Design the spring that joins one blade of an RJ45 plug to a circuit board, for the lower of two rows of solder holes. Sizes are in mm; y is measured from the plug cavity's roof, z rearward from the panel's front.
- Board: front face at z 18, 1.6 thick, 0.8 hole at y 4.9.
- Plastic carrier: hole 0.81 wide and 0.43 high from z 15.5 to 18, flared at the front. The contact is pressed in from the front and must hold until soldered.
- Tip: lies in a slot 0.58 wide, floor at y −2.58, between z 8.25 and 10.25, and presses on that floor when no plug is in.
- Neighbours in the port at 1.02 pitch; in the same row at 2.04.
- Nothing may lie forward of z 1.9.
- At least 1 N on the blade, 1.5 A, 750 matings.
- 4.8 million a year.

At 4.8 million a year this is a stamped strip with a single bend. Phosphor bronze, 0.4 mm thick, gives spring and conductivity; gold over nickel takes the wiping.

A straight leg at y 4.9 turns through a bend of 2.3 mm mean radius into a slope that ends in the slot, at 34 degrees while the contact is free. The inside radius, 2.1 mm, is five thicknesses, gentle enough for hard strip. The bend's front lies at z 2.7.

The slope is 0.45 mm wide where it meets the plug, and the bend 0.7 mm, which adds stiffness and still leaves 0.32 mm to the next contact. I estimate 1.3 N on a typical plug and 1.0 N on the smallest, to be tested.

Those forces need a preload. A tip that only touched the slot's floor, at y −2.58, would press about 0.7 N less on each plug, short of the 1 N asked. The bend is therefore open enough that the free tip stands 0.6 mm lower, with its underside at y −3.17; at about 1 N per mm there, it presses on the floor with some 0.6 N. The tool that presses the contact in must lift the tip into its slot.

On the leg, barbs 0.9 mm across bite in the 0.81 mm hole, and a 1.1 mm collar is the shoulder for pressing. The pointed tail stands 1.3 mm out of the board for solder.

CAD program (CadQuery, mm):

```python
"""Jack contact low."""

from math import cos, radians, sin, tan
import cadquery as cq

FACE_Z = -0.5
SHOULDER_Z = FACE_Z + 2.4
BOARD_Z = 18
INSERT_TOP = 8.6
BAR_Z = BOARD_Z - 2.5
STRIP_T, STRIP_W, SPRING_W, NECK_Y, NECK_H = 0.4, 0.45, 0.7, 0.3, 0.6
BARB, COLLAR_W, COLLAR_L, TAIL_OUT, POINT_W, POINT_L = 0.1, 1.1, 0.6, 1.3, 0.25, 0.45
LEG_LOW = 4.9
SLOPE = 34
BEND_Z, TIP_Z, TIP_Y = SHOULDER_Z + 1, 9.4, -3.0  # of the free contact: the slot's floor holds the tip 0.6 higher, which preloads it
SLOPE_SIDE = [(POINT_W / 2, TIP_Y), (STRIP_W / 2, TIP_Y + POINT_L * sin(radians(SLOPE))), (STRIP_W / 2, NECK_Y), (SPRING_W / 2, NECK_Y + NECK_H)]
BOARD_T = 1.6
REAR_Z = BOARD_Z + BOARD_T


def bend_radius(leg):
    """Of the bend that leads a contact's straight leg, at this height, into the common slope."""
    slope = radians(SLOPE)
    return (leg - TIP_Y - (TIP_Z - BEND_Z) * tan(slope)) / (1 + 1 / cos(slope) - tan(slope))


def leg_side(end):
    """The edge of a contact's straight leg: its pointed tail, the barb in the insert's bar, and the collar that it is pressed in by."""
    tail, edge, point = STRIP_W / 2, SPRING_W / 2, REAR_Z + TAIL_OUT
    return [(POINT_W / 2, point), (tail, point - POINT_L), (tail, BOARD_Z), (edge, BOARD_Z - COLLAR_L), (edge + BARB, BAR_Z + COLLAR_L + BARB),
            (edge, BAR_Z + COLLAR_L), (edge, BAR_Z), (COLLAR_W / 2, BAR_Z), (COLLAR_W / 2, BAR_Z - COLLAR_L), (edge, BAR_Z - COLLAR_L), (edge, end)]


def both_sides(half):
    """An outline from its right half."""
    return half + [(-x, y) for x, y in reversed(half)]


leg = LEG_LOW

bend = bend_radius(leg)
y, z = leg - bend, BEND_Z + bend
middle = radians((SLOPE - 180) / 2)
path = (
    cq.Workplane("YZ")
    .moveTo(leg, z)
    .threePointArc(
        (y + bend * cos(middle), z + bend * sin(middle)),
        (y - bend * cos(radians(SLOPE)), z - bend * sin(radians(SLOPE))),
    )
    .lineTo(TIP_Y, TIP_Z)
)
strip = cq.Workplane("XY", origin=(0, leg, z)).rect(COLLAR_W, STRIP_T).sweep(path)

# trimmed to its widths
widths = (
    cq.Workplane("XY")
    .polyline(both_sides([(POINT_W / 2, TIP_Y - STRIP_T), *SLOPE_SIDE, (SPRING_W / 2, INSERT_TOP)]))
    .close()
    .extrude(BAR_Z)
)

straight = (
    cq.Workplane("XZ", origin=(0, leg, 0))
    .polyline(both_sides(leg_side(z)))
    .close()
    .extrude(STRIP_T / 2, both=True)
)

result = strip.intersect(widths).union(straight)
```
